- Upper shell of a small camera drone; it closes the battery bay and the camera's tilt drive. 100,000 a year, indoor and calm outdoor use.
- Datum: x left, y rearward from the rotors' midpoint, z up from the ground.
- Lower body: seam at z 29.5, half width 22.6 at the nose, 18.3 at the tail (y 66.4). Pins 1.8 mm at (±17, 5). Holes for 1.7 mm screws from below at (±17.3, -27), (±16.2, 38), (±17.7, -70.9); the last pair's seats are at z 25.
- Camera: axis y -61.5, z 29.5; trunnions 5 mm left, 6.6 right; drum 27 wide. At straight down its lug (x -17.9 to -15.9) points 6.8 mm rearward, top z 32.1, and needs a stop for 40 mN m.
- Drive, same height: 1.5 mm axle at y -51.5, 6 mm motor at y -42.5; gears in the left cheek, x 15.7 to 20.1. A foam pad, 3 x 6 x 2, is stuck into this part and presses on the right trunnion to keep the camera still.
- Battery: 28.4 wide, top z 42.6 with a key rib on its middle up to z 43.8, front y -27, enters from the tail; its connector forgives 0.6 mm sideways.
- Roof panel: 27.6 x 67, centred y 2, underside z 46.4; pegs (±8.9, -25), screws (±8.9, 27.5).

The shell has to close bearings as well as cover things, so I split every seat of the tilt drive at the seam. Camera, axle and motor then drop into the lower body, and this part shuts over them. The trunnion seats have 0.12 mm of play. Two bosses at the nose reach down to z 25, so screws pull the halves together 9.4 mm ahead of the trunnions.

It is injection moulded in ABS with 1 mm walls; the inner ribs and bosses hang from the roof and draw downward. Solid blocks round the pins and screws, 3.6 to 5 mm thick, would leave sink marks on the sides and the nose and slow every shot. So each of the six at the pins and the screws at y -27 and 38 is a 3.6 mm round boss with 0.9 mm ribs to the side wall and toward the battery. Its hole runs on up to z 40, where the skin at y 38 is 1.1 mm away. The pair at y 38 has a flat at x ±14.7 instead of the rib toward the battery, because the full round would come within 0.13 mm of it. The pair at y -27 is joined to the walls that guide the battery, because the mould's steel between them would be under 0.2 mm thick. Between the pair at y 38 and the side wall that steel is still too thin: about 0.2 mm at the seam, beside the rib, and it runs out to nothing some 3 mm higher. Those gaps must be filled before the mould is cut. Each nose boss is 3.5 mm round, with 0.9 mm ribs to the front wall and to the wall beside the camera, and its hole runs on up to z 38. Above z 40 the six bosses run solid into the roof's corner, about 4 mm thick at worst: a sink mark may still show there, and these spots still set the cooling time. A rib stops the camera at straight down: 40 mN m at about 6 mm is under 7 N.

Two walls guide the battery's nose with 0.15 mm a side and flare toward the tail, well inside the connector's 0.6 mm. Two rails hold the pack down with 0.1 mm of play near the tail and rise at the mouth. Under the roof panel I cut two 13 x 26 mm windows, which save 0.7 g and stay hidden.

The model, in build123d:

```python
"""Canopy."""

from functools import cache
from math import cos, radians, sin, tan
from build123d import *

WALL = 1
RIB = 0.9  # at its tip
DRAFT = 0.6
SHUT_OFF = 3  # lean of faces where one mould half shuts on the other
TAP_L = 6
PILOT = 1.35
BOSS = 3.6
SEAM_CORE, NOSE_CORE = 40, 38  # the bosses' holes run on up to here, against sink marks
LEAD_IN = 0.3
PLAY = 0.1  # a side round the motor's body; on the diameter round its nose and the axle
RING_LOW = 19
SEAM = 29.5
TOP = 47
KEEL = RING_LOW
NOSE, TAIL = -74.5, 66.4
HULL = [(NOSE - 2, 22.6, 21.8), (-39, 22.6, 21.8), (-33, 21.4, 18.9), (TAIL + 6, 18.1, 15)]
TOP_EDGE_R = 1.6
CHEEK_FLAT, CHEEK_CHAMFER = 18.8, 4.2  # where the cheek's chamfer begins, and its depth at the side
BROW = [(-26, 47.6), (-50, 45.5), (-67.5, 42.2), (-72, 39.4), (-73.9, 34.6)]  # side view of the cheek above the seam
CHIN = [(-73.9, 23.2), (-72, KEEL)]  # and below it
RECESS_X, RECESS_Y = 14.3, -47.5
RAMP = [(-38, 47.1), (RECESS_Y, 44.5)]  # slope down to the recess
BULKHEAD = -38.2  # rear end of the tilt drive's room
PINHOLE, PINHOLE_D = (12, -41.5), 1.1
CANOPY_SCREWS = [(s * x, y) for x, y in ((17.3, -27), (16.2, 38)) for s in (1, -1)]
NOSE_SCREWS, NOSE_SEAT, NOSE_BOSS = [(17.7, -70.9), (-17.7, -70.9)], 24, 3.4  # hold the tilt drive's split seats shut
CANOPY_PINS, PIN_D = [(17, 5), (-17, 5)], 1.8
PANEL_Y, PANEL_W, PANEL_L, PANEL_R = 2, 27.6, 67, 4.2
PANEL_LOW = 46.4
PANEL_SCREWS = [(8.9, 27.5), (-8.9, 27.5)]
ROOF_WINDOWS, ROOF_WINDOW = [(0, PANEL_Y - 17), (0, PANEL_Y + 17)], (13, 26)  # in the canopy under the panel; they save weight
PANEL_PEGS, PEG_D = [(x, -25) for x, _ in PANEL_SCREWS], 2
TILT_Y = -61.5
TRUNNION_D = 5
HOLLOW_D = 6.6
TRUNNION_PLAY = 0.12
DRAG_PAD, DRAG_SQUEEZE, DRAG_X = (3, 6, 2), 0.5, -16.9  # presses the right trunnion into its seat: about 2.5 mN m of drag keep the head still
LUG_R = 6.8
LUG_T = 2.6
LUG_X = (-17.9, -15.9)
MODULE = 0.5
PINION_TEETH, MIDDLE_TEETH, TILT_TEETH = 12, 24, 28
MIDDLE_Y = TILT_Y + MODULE * (PINION_TEETH + TILT_TEETH) / 2
GEARMOTOR_Y = MIDDLE_Y + MODULE * (PINION_TEETH + MIDDLE_TEETH) / 2
GEAR_X, TILT_FACE, GEAR_STEP, GEAR_FACE = 15.7, 2.4, 2.7, 1.6  # the slow stage has the wider teeth
GEAR_FLOAT, KEEPER_R = 0.4, 5.5  # the cheek's wall and its ribs keep the gears on their shafts
AXLE_D, AXLE_L, AXLE_X = 1.5, 7.8, 13.95
GEARMOTOR_D, GEARMOTOR_L, GEARBOX_L, GEARMOTOR_NOSE = 6, 21, 9, 4
GEARMOTOR_X = 14.1
PACK_X = 14.2
PACK_FRONT = -27
PACK_SEAM = 36
PACK_TOP = 42.6
PACK_PLAY = 0.3
GUIDE_PLAY, GUIDE_YS, GUIDE_FLARE, GUIDE_LOW = 0.15, (-15, -8), 1.4, 34  # two walls in the canopy centre the pack's nose 7 mm before it meets the plug
RAIL_PLAY, RAIL_YS, RAIL_RAMP = 0.1, (48, 51, 57, 65), 3  # the rails hold the pack down over its latch, and rise at the mouth
DRAG_Z = SEAM + HOLLOW_D / 2 - DRAG_SQUEEZE


def post(d, tip, root, draft=DRAFT):
    """A round boss or core, d across at the height tip and growing toward the height root."""
    plane = Plane((0, 0, tip), z_dir=(0, 0, root - tip))
    if not draft:
        return Solid.make_cylinder(d / 2, abs(root - tip), plane)
    return Solid.make_cone(d / 2, d / 2 + abs(root - tip) * tan(radians(draft)), abs(root - tip), plane)


def bore(d, mouth, floor):
    """A round hole with a lead-in at the height mouth."""
    depth, r = abs(floor - mouth), d / 2
    section = Face(Wire.make_polygon([(0, 0, 0), (r + LEAD_IN, 0, 0), (r, 0, LEAD_IN), (r, 0, depth), (0, 0, depth)]))
    return Plane((0, 0, mouth), z_dir=(0, 0, floor - mouth)) * Solid.revolve(section, 360, Axis.Z)


def deep_pilot(mouth, floor):
    """A screw's pilot that runs on upward with draft, so that a tall boss stays hollow."""
    end = mouth + TAP_L
    return bore(PILOT, mouth, end) + post(PILOT - 0.2, floor, end)


def rib(x0, x1, y0, y1, tip, root, draft=DRAFT, corner=0):
    """A rib or pocket with these sides at the height tip, growing toward the height root."""
    with BuildPart() as block:
        for z, grow in ((tip, 0), (root, abs(root - tip) * tan(radians(draft)))):
            with BuildSketch(Plane.XY.offset(z)), Locations(((x0 + x1) / 2, (y0 + y1) / 2)):
                if corner:
                    RectangleRounded(abs(x1 - x0) + 2 * grow, abs(y1 - y0) + 2 * grow, corner + grow)
                else:
                    Rectangle(abs(x1 - x0) + 2 * grow, abs(y1 - y0) + 2 * grow)
        loft(ruled=True)
    return block.part


def seat_x(d, x0, x1, y):
    """A seat across the body that the seam splits, with a lead-in on the edges of both halves."""
    wide = d / 2 + LEAD_IN
    with BuildPart() as room:
        with BuildSketch(Plane.YZ.offset(x0)), Locations((y, SEAM)):
            Circle(d / 2)
            Polygon(*[(s * u, s * v) for s in (1, -1) for u, v in ((wide / 2, -wide / 2), (wide, 0), (wide / 2, wide / 2))], align=None)
        extrude(amount=x1 - x0)
    return room.part


def polar(r, angle):
    return r * cos(radians(angle)), r * sin(radians(angle))


def hull_section(plane, low, foot, shoulder, inset=0):
    """Across the body: slightly bowed sides under a flat top with round edges."""
    foot, shoulder, top = foot - inset, shoulder - inset, TOP - inset
    waist = ((foot + shoulder) / 2 + 0.18 * (foot - shoulder), (SEAM + top) / 2)
    with BuildSketch(plane) as section:
        with BuildLine():
            for s in (1, -1):
                ThreePointArc((s * foot, SEAM), (s * waist[0], waist[1]), (s * shoulder, top))
            Line((shoulder, top), (-shoulder, top))
            lean = (SEAM - low) * tan(radians(DRAFT))
            if low < SEAM:
                Polyline((foot, SEAM), (foot - lean, low), (lean - foot, low), (-foot, SEAM))
            else:
                Line((foot, SEAM), (-foot, SEAM))
        make_face()
        fillet(section.vertices().group_by(Axis.Y)[-1], TOP_EDGE_R - inset)
    return section.sketch


def cheek_side(x, back, inset, upper):
    """Side view of the nose above or below the seam, drawn in by back for the chamfer."""
    with BuildSketch(Plane.YZ.offset(x)) as side:
        with BuildLine():
            tip = (NOSE + 0.9 * back + inset, SEAM)
            if upper:
                a, b, c, d, e = [(y + (0.9 * back + inset) * k, z - (back + inset) * m) for (y, z), k, m in zip(BROW, (0, 0.1, 0.35, 0.8, 1), (1, 1, 1, 0.7, 0.2))]
                ThreePointArc(a, b, c)
                ThreePointArc(c, d, e)
                Polyline(e, tip, (tip[0], SEAM - 1), (TAIL + 8, SEAM - 1), (TAIL + 8, a[1]), a)
            else:
                a, b = [(y + (0.9 * back + inset) * k, z + (0.8 * back + inset) * m) for (y, z), k, m in zip(CHIN, (1, 0.7), (0.5, 1))]
                Polyline(tip, a, b, (BULKHEAD + 2, KEEL + inset), (BULKHEAD + 2, SEAM + 1), (tip[0], SEAM + 1), close=True)
        make_face()
    return side.sketch


def nose(inset, upper):
    """The side view drawn across the body, and chamfered toward both sides."""
    over = 1.2
    flat = CHEEK_FLAT - inset / 2
    edge = flat + over * (HULL[0][1] - CHEEK_FLAT)
    with BuildPart() as solid:
        loft([cheek_side(x, back, inset, upper) for x, back in ((-edge, over * CHEEK_CHAMFER), (-flat, 0), (flat, 0), (edge, over * CHEEK_CHAMFER))], ruled=True)
    return solid.part


def recess(root, inset=0):
    """The camera's room between the cheeks; it opens from the seam toward the height root."""
    return rib(-RECESS_X - inset, RECESS_X + inset, NOSE - 5, RECESS_Y + inset, SEAM, root, corner=1 + inset)


def panel_outline(z, grow=0):
    with BuildSketch(Plane.XY.offset(z)) as outline, Locations((0, PANEL_Y)):
        RectangleRounded(PANEL_W + 2 * grow, PANEL_L + 2 * grow, PANEL_R + grow)
    return outline.sketch


def tail_plane(gap=0):
    """The tail's face, which leans forward."""
    return Plane((0, TAIL + gap, SEAM), x_dir=(1, 0, 0), z_dir=(0, *polar(1, SHUT_OFF)))


@cache
def upper_body(inset=0):
    """The canopy as one solid; with an inset, the room inside it."""
    with BuildPart() as body:
        loft([hull_section(Plane.XZ.offset(-y), SEAM, foot, shoulder, inset) for y, foot, shoulder in HULL], ruled=True)
        add(nose(inset, True), mode=Mode.INTERSECT)
        add(recess(TOP + 1, inset), mode=Mode.SUBTRACT)
        with BuildSketch(Plane.YZ):
            (y0, z0), (y1, z1) = RAMP
            Polygon((y0, z0 - inset), (y1 - 2, z1 - inset - 2 * (z0 - z1) / (y0 - y1)), (y1 - 2, TOP + 1), (y0, TOP + 1), align=None)
        extrude(amount=RECESS_X + inset, both=True, mode=Mode.SUBTRACT)
        loft([panel_outline(PANEL_LOW - inset, 0.15 + inset), panel_outline(TOP + 0.4 - inset, 0.9 + inset)], mode=Mode.SUBTRACT)
        split(bisect_by=tail_plane(), keep=Keep.BOTTOM)
    return body.part


def drive_seats(root):
    """Ribs that carry the tilt drive, from the seam to the height root; the lower body has the same."""
    front, rear, outer = RECESS_Y + 0.5, BULKHEAD + 0.4, GEAR_X + GEAR_STEP + GEAR_FACE + GEAR_FLOAT
    return [rib(RECESS_X + 0.1, RECESS_X + 0.1 + WALL, front - 1, rear, SEAM, root),
            *(rib(x, x + WALL, front, rear, SEAM, root) for x in (GEARMOTOR_X - GEARBOX_L + 2, GEARMOTOR_X - GEARMOTOR_L + 4)),
            rib(RECESS_X + 0.5, GEAR_X - 0.15, MIDDLE_Y - 1.8, MIDDLE_Y + 1.8, SEAM, root),
            rib(outer, HULL[0][1] - 0.6, MIDDLE_Y - 1.8, MIDDLE_Y + 1.8, SEAM, root),
            rib(outer + 0.1, HULL[0][1] - 0.6, GEARMOTOR_Y - WALL / 2, GEARMOTOR_Y + WALL / 2, SEAM, root),
            rib(GEAR_X + TILT_FACE + 0.25, HULL[0][1] - 0.6, TILT_Y - KEEPER_R - WALL / 2, TILT_Y - KEEPER_R + WALL / 2, SEAM, root)]


def wall_seats():
    """The trunnions and the middle gear's axle pass through the walls of the recess."""
    return [seat_x(TRUNNION_D + TRUNNION_PLAY, RECESS_X - 2, RECESS_X + 2, TILT_Y),
            seat_x(HOLLOW_D + TRUNNION_PLAY, -2 - RECESS_X, 2 - RECESS_X, TILT_Y),
            seat_x(AXLE_D + PLAY, RECESS_X - 2, RECESS_X + 2, MIDDLE_Y)]


def drive_room():
    """What the trunnions, the axle and the gearmotor take out of those seats."""
    half, box = GEARMOTOR_D / 2 + PLAY, GEARMOTOR_X - GEARBOX_L
    return [*wall_seats(),
            seat_x(AXLE_D + PLAY, RECESS_X + 3, AXLE_X + AXLE_L + PLAY, MIDDLE_Y),
            seat_x(GEARMOTOR_NOSE + PLAY, GEARMOTOR_X, GEAR_X, GEARMOTOR_Y),
            seat_x(2 * half, GEARMOTOR_X - GEARMOTOR_L, box, GEARMOTOR_Y),
            seat_x(2 * half, box, GEARMOTOR_X, GEARMOTOR_Y),
            rib(box, GEARMOTOR_X, GEARMOTOR_Y - half, GEARMOTOR_Y + half, SEAM - half, SEAM + half, 0)]


def pack_guide(side):
    """A wall beside the pack's nose; its rear end flares."""
    with BuildPart() as wall:
        for z in (GUIDE_LOW, TOP):
            grow = (z - GUIDE_LOW) * tan(radians(DRAFT))
            x = PACK_X + GUIDE_PLAY + (PACK_SEAM - GUIDE_LOW) * tan(radians(DRAFT))
            line = [(x, PACK_FRONT), (x, GUIDE_YS[0]), (x + GUIDE_FLARE, GUIDE_YS[1] + grow)]
            with BuildSketch(Plane.XY.offset(z)):
                Polygon(*[(side * (u - grow), v) for u, v in line], *[(side * (u + WALL + grow), v) for u, v in reversed(line)], align=None)
        loft(ruled=True)
    return wall.part


def pack_rail(x):
    """A rail over the pack."""
    free, low = PACK_TOP + PACK_PLAY, PACK_TOP + RAIL_PLAY
    with BuildPart() as rail:
        with BuildSketch(Plane.YZ.offset(x)):
            Polygon((PANEL_PEGS[0][1], TOP), (PANEL_PEGS[0][1], free), *zip(RAIL_YS, (free, low, low, low + RAIL_RAMP)), (RAIL_YS[-1], TOP), align=None)
        extrude(amount=RIB, both=True)
        add(rib(x - RIB / 2, x + RIB / 2, NOSE, TAIL, low, TOP), mode=Mode.INTERSECT)
    return rail.part


def seam_boss(x, y):
    """A round boss on a rib that runs from the side wall toward the battery; both end flat beside the battery."""
    with BuildPart() as boss:
        with Locations((x, y)):
            add(post(BOSS, SEAM, TOP))
        add(rib(0.8 * x, 1.4 * x, y - RIB / 2, y + RIB / 2, SEAM, TOP))
        add(rib((PACK_X + PACK_PLAY + 0.2) * x / abs(x), 1.3 * x, y - BOSS, y + BOSS, SEAM, TOP), mode=Mode.INTERSECT)
    return boss.part


@cache
def make_canopy():
    guide = PACK_TOP + PACK_PLAY
    with BuildPart() as canopy:
        add(upper_body())
        with BuildPart(mode=Mode.SUBTRACT):
            add(upper_body(WALL))
            add(drive_seats(TOP), mode=Mode.SUBTRACT)
            add(rib(LUG_X[0], LUG_X[1] + 1, TILT_Y + LUG_R - 0.2 - WALL, TILT_Y + LUG_R - 0.2, SEAM + LUG_T + 0.1, TOP), mode=Mode.SUBTRACT)  # stop at straight down
            add([seam_boss(x, y) for x, y in CANOPY_SCREWS + CANOPY_PINS], mode=Mode.SUBTRACT)  # they also guide the battery
            add([rib(0.88 * x, x, y, y + BOSS / 3, GUIDE_LOW, TOP) for x, y in CANOPY_SCREWS[:2]], mode=Mode.SUBTRACT)  # fills the narrow gap between boss and guide
            add([pack_guide(1), pack_guide(-1), *(pack_rail(x) for x, _ in PANEL_SCREWS)], mode=Mode.SUBTRACT)
            for x, y in NOSE_SCREWS:
                with Locations((x, y)):
                    add(post(NOSE_BOSS + 0.1, SEAM, TOP), mode=Mode.SUBTRACT)
                add([rib(x * (RECESS_X - 1) / abs(x), x, y - RIB / 2, y + RIB / 2, SEAM, TOP),  # to the wall beside the camera
                     rib(x - RIB / 2, x + RIB / 2, NOSE - 1, y, SEAM, TOP)], mode=Mode.SUBTRACT)  # and to the front wall
            with Locations((0, TILT_Y)), GridLocations(0, (DRAG_PAD[1] - WALL) / 2, 1, 3):  # ribs behind the drag pad
                add(rib(DRAG_X - DRAG_PAD[0] / 2, -RECESS_X - 0.3, -WALL / 2, WALL / 2, DRAG_Z + DRAG_PAD[2], TOP), mode=Mode.SUBTRACT)
            with Locations(*PANEL_SCREWS, *PANEL_PEGS):
                add(post(BOSS + 0.2, guide, TOP), mode=Mode.SUBTRACT)
        add(drive_room(), mode=Mode.SUBTRACT)
        with Locations(*NOSE_SCREWS):
            add(post(NOSE_BOSS - 0.1, NOSE_SEAT + WALL, SEAM, 0.5))
            add(deep_pilot(NOSE_SEAT + WALL, NOSE_CORE), mode=Mode.SUBTRACT)
        with BuildSketch(Plane.XY.offset(PANEL_LOW)), Locations(*ROOF_WINDOWS):
            RectangleRounded(*ROOF_WINDOW, 2)
        extrude(amount=-WALL, mode=Mode.SUBTRACT)
        with Locations((0, PANEL_Y), *PANEL_SCREWS):  # pads under the panel, for the gate and the screws
            add(post(BOSS, TOP, PANEL_LOW, 10))
        for places, d, mouth, floor in ((CANOPY_SCREWS, PILOT, SEAM, SEAM + TAP_L), (CANOPY_PINS, PIN_D + 0.15, SEAM, SEAM + 3), (PANEL_SCREWS, PILOT, TOP, guide),
                                        (PANEL_PEGS, PEG_D, PANEL_LOW, guide), ([PINHOLE], PINHOLE_D, TOP + 1, guide)):
            with Locations(*places):
                add(bore(d, mouth, floor), mode=Mode.SUBTRACT)
        for places, d, root in ((CANOPY_SCREWS, PILOT - 0.2, SEAM + TAP_L - 1), (CANOPY_PINS, PIN_D - 0.1, SEAM + 2)):  # keep the bosses hollow above screws and pins
            with Locations(*places):
                add(post(d, SEAM_CORE, root), mode=Mode.SUBTRACT)
    return canopy.part


result = make_canopy()
```
